An arm slides on a polished stainless column 60 mm in diameter. Two large rollers take the push of its overhanging load. Small ones opposite stop it rocking, and those are yours: four per machine, 800 a year.

Each turns on a shoulder screw with a shoulder of 6 × 8 mm, lying level and square to the column's radius. The screw's axis is set 40.05 mm from the column's axis. The roller should stand 0.05 mm clear of the column when the arm hangs normally.

When the load hangs to one side, a roller takes up to about 60 N. Movement is slow and by hand, in a dry room. The rollers are in plain view.

From the screw's axis to the column's surface is 10.05 mm. With the clearance of 0.05 the roller's radius is 10, so its diameter is 20.

A plain bore of 6.1 mm turns on the screw's shoulder, as 60 N at hand speed needs no ball bearing. The width is 7.5 mm, which leaves 0.5 on the 8 mm shoulder, so tightening the screw can't grip the roller.

It is turned from black acetal rod and left unplated. Both rims have a 0.8 mm chamfer, so no sharp edge meets the polished column if the roller sits a little askew.

The straight rim touches the round column at a point only. With a steel roller the pressure there would peak near 800 MPa at 60 N, while soft stainless steel begins to yield under the surface at about 340. So steel could wear a faint track into the polish in ordinary use, and an arm forced hard sideways could leave a plain mark. Acetal is some 70 times less stiff, which spreads the load and brings the peak down to about 75 MPa; acetal itself begins to yield at about 105. The peak grows with the cube root of the load, so it gets there at about 160 N. An arm forced harder than that can press a flat into the roller, but the column keeps its polish. The price is the look of nickel plate. Hollowing a steel rim to fit the column would spread the load too, but it takes a form tool, and a roller that had shifted 0.25 mm along its shoulder would bear on the edge of the hollow.

CAD program (CadQuery, mm):

```python
"""Guide roller, of black acetal to spare the column's polish."""

import cadquery as cq

ROLLER_BORE = 6.1
STEADY_W = 7.5
STEADY_D = 20


result = (
    cq.Workplane("XY")
    .circle(STEADY_D / 2)
    .extrude(STEADY_W / 2, both=True)
    .edges("%CIRCLE")
    .chamfer(0.8)
    .faces(">Z")
    .workplane(origin=(0, 0, 0))
    .hole(ROLLER_BORE)
)
```
